Sixteen cables and hoses, a bundle about 31 mm thick, rise through the turning joint of a robot's base. They need a fixed sleeve that keeps them off the gears and the grease off them. Datum: the underside of the base's seat, z up. The sleeve is put in from below, through a Ø55 bore 15 mm long that must be grease-tight, and is held by four M4 threads on Ø66, the first at 45°. Higher up, parts of Ø57 and Ø58 bore surround it, some turning at 1,140 rpm. A 55 × 72 × 8 lip seal in the turret surrounds it from z 166 to z 174; its lip runs on it at z 168, through ±160°. Nylon bushes line both mouths. 400 a year.

The lip seal sets the outside at 55 mm and asks for a hard, smooth track, so the tube is turned and drilled from C45, hardened and ground. A bore of 47 mm leaves a 4 mm wall and room for the bundle inside the bushes.

A 6 mm flange, Ø76, bears on the seat from below and takes the four screws. An O-ring groove centred at z 8 lies within the 15 mm bore and closes the lower end; 2.4 mm of wall remains under it.

The tube reaches z 178, so its end stands past the seal. Since the tip is pushed through the lip from below, it tapers at 20° to Ø51.2 and blends into the track with a radius, so the rubber is not cut. The turning parts clear the tube by at least 1 mm.

The model, in FreeCAD:

```python
"""J1 cable tube."""

import math
import FreeCAD as App
import Part
from FreeCAD import Vector

Z = Vector(0, 0, 1)
PLAY = 0.04
CLEAR = {3: 3.4, 4: 4.5, 5: 5.5, 6: 6.6, 8: 9, 10: 11}
CORD, CORD_DEPTH, CORD_WIDTH = 2, 1.55, 2.8  # O-rings and their grooves


def evenly(count, first=0):
    return [first + 360 * k / count for k in range(count)]


def polar(r, angle):
    return r * math.cos(math.radians(angle)), r * math.sin(math.radians(angle))


def ring(h, pcd, angles):
    """Points on a pitch circle, h along the Z axis."""
    return [Vector(*polar(pcd / 2, a), h) for a in angles]


def drilled(points, way, d, depth):
    """Cutters for through holes."""
    return [Part.makeCylinder(d / 2, depth + 1.5, p - way * 0.5, way) for p in points]


TUBE_BOLTS = evenly(4, 45)


class TUBE_1:
    d = 55
    bore = 47
    flange = 76
    flange_t = 6
    pcd = 66
    length = 178
    ring_at = 8
    tip = 51.2


SEAL_LEAD, SEAL_BLEND, BORE_EDGE = 20, 3, 0.3  # each tube enters its lip seal with the lead-in of DIN 3760: angle, and radius onto the track


def outline(corners):
    """A face through corners (u, v); a third number rounds that corner."""
    points = [Vector(c[0], 0, c[1]) for c in corners]
    bends = []
    for i, c in enumerate(corners):
        p = points[i]
        if len(c) == 3:
            back = (points[i - 1] - p).normalize()
            ahead = (points[(i + 1) % len(points)] - p).normalize()
            half = back.getAngle(ahead) / 2
            inward = (back + ahead).normalize()
            reach = c[2] / math.tan(half)
            middle = p + inward * (c[2] / math.sin(half) - c[2])
            bends.append((p + back * reach, middle, p + ahead * reach))
        else:
            bends.append((p,))
    edges = []
    for i, bend in enumerate(bends):
        edges.append(Part.LineSegment(bends[i - 1][-1], bend[0]).toShape())
        if len(bend) == 3:
            edges.append(Part.Arc(*bend).toShape())
    return Part.Face(Part.Wire(edges))


def turn(corners):
    """Revolves a half section (radius, place along the axis)."""
    return outline(corners).revolve(Vector(0, 0, 0), Z, 360)


def ring_groove(cord):
    """Width and depth of the groove for an O-ring."""
    return CORD_WIDTH * cord / CORD, CORD_DEPTH * cord / CORD


def tube_holes(t):
    return drilled(ring(-t.flange_t, t.pcd, TUBE_BOLTS), Z, CLEAR[4], t.flange_t)


def seal_lead(t):
    """The length of a tube's lead-in."""
    return (t.d - PLAY - t.tip) / 2 / math.tan(math.radians(SEAL_LEAD))


t = TUBE_1

r, (width, depth) = (t.d - PLAY) / 2, ring_groove(CORD)
tube = turn([(t.bore / 2 + 1, -t.flange_t), (t.flange / 2, -t.flange_t), (t.flange / 2, 0), (r, 0), (r, t.ring_at - width / 2), (t.d / 2 - depth, t.ring_at - width / 2), (t.d / 2 - depth, t.ring_at + width / 2),
             (r, t.ring_at + width / 2), (r, t.length - seal_lead(t), SEAL_BLEND), (t.tip / 2, t.length), (t.bore / 2 + BORE_EDGE, t.length), (t.bore / 2, t.length - BORE_EDGE),
             (t.bore / 2, 1 - t.flange_t)])
for hole in tube_holes(t):
    tube = tube.cut(hole)

result = tube
Part.show(result)
```
